The battery hatch of an outdoor robot is a shallow pan of 1.5 mm aluminium sheet, open below. Its thin lower edge would cut into the foam gasket. Add a seat for the gasket there.

Datum is the hatch's centre, with the hinge on the +x side. The pan's skirt measures 152 x 242 mm outside. The gasket has the same outline, is 8 mm wide and is glued on; closing squeezes it from 5 to 3.5 mm. Inside it, an upstand 120 x 212 mm outside rises from the lid to above your part's level, and the hatch must swing over it on its hinge.

The two hinge screws go in from inside the pan. Their driver comes up past your part at (63, ±11) and needs 10 mm. Spray from all directions. 150 a year.

The gasket needs an even, flat seat that the pan's edge alone can't give. A flat ring welded inside the skirt provides it, flush with the lower edge. It is laser-cut from 1.5 mm 5052, the same sheet as the pan, so both heat alike in the weld and are coated together.

Outside it is 148.6 x 238.6 mm, 0.2 mm clear of the skirt's inner faces all round for the weld. Inside it is 128 x 218. That makes it 10.3 mm wide and carries it 4 mm past the gasket's inner edge, so the foam is backed over its full width even if it is glued slightly askew.

The same opening leaves 4 mm to the upstand along its long sides, at ±x, and 3 mm at its ends, at ±y, for the hatch's swing.

Two 10 mm round notches in the inner edge at (63, ±11) let the driver reach the hinge screws. They reach to x 68, where the gasket begins, so the foam keeps its seat.

The model, in FreeCAD:

```python
"""Hatch flange."""

import FreeCAD as App
import Part
from FreeCAD import Vector

SEAM = 0.4
HATCH = (152, 242)
HATCH_T = 1.5
HATCH_FLANGE = [(*[size - 2 * HATCH_T - SEAM for size in HATCH], 1), (128, 218, 3)]  # outside and inside
HINGE_NOTCH_X, HINGE_NOTCH = 63, 10  # in the flange, for the hinge's screws and their driver
HINGE_SCREW_Y = 11
SIDES = (1, -1)


def make_rounded_plate(width, length, radius):
    plate = Part.makeBox(width, length, HATCH_T, Vector(-width / 2, -length / 2, 0))
    corners = [e for e in plate.Edges if e.BoundBox.ZLength > HATCH_T / 2]
    return plate.makeFillet(radius, corners)


def make_hatch_flange():
    """Welded into the skirt, flush with its lower edge; the gasket is glued under it."""
    ring = make_rounded_plate(*HATCH_FLANGE[0]).cut(make_rounded_plate(*HATCH_FLANGE[1]))
    for s in SIDES:
        center = Vector(HINGE_NOTCH_X, s * HINGE_SCREW_Y, 0)
        notch = Part.makeCylinder(HINGE_NOTCH / 2, HATCH_T, center)
        notch.rotate(center, Vector(0, 0, 1), 180)  # the cylinder's seam lies in the opening
        ring = ring.cut(notch)
    return ring.removeSplitter()


result = make_hatch_flange()
Part.show(result)
```
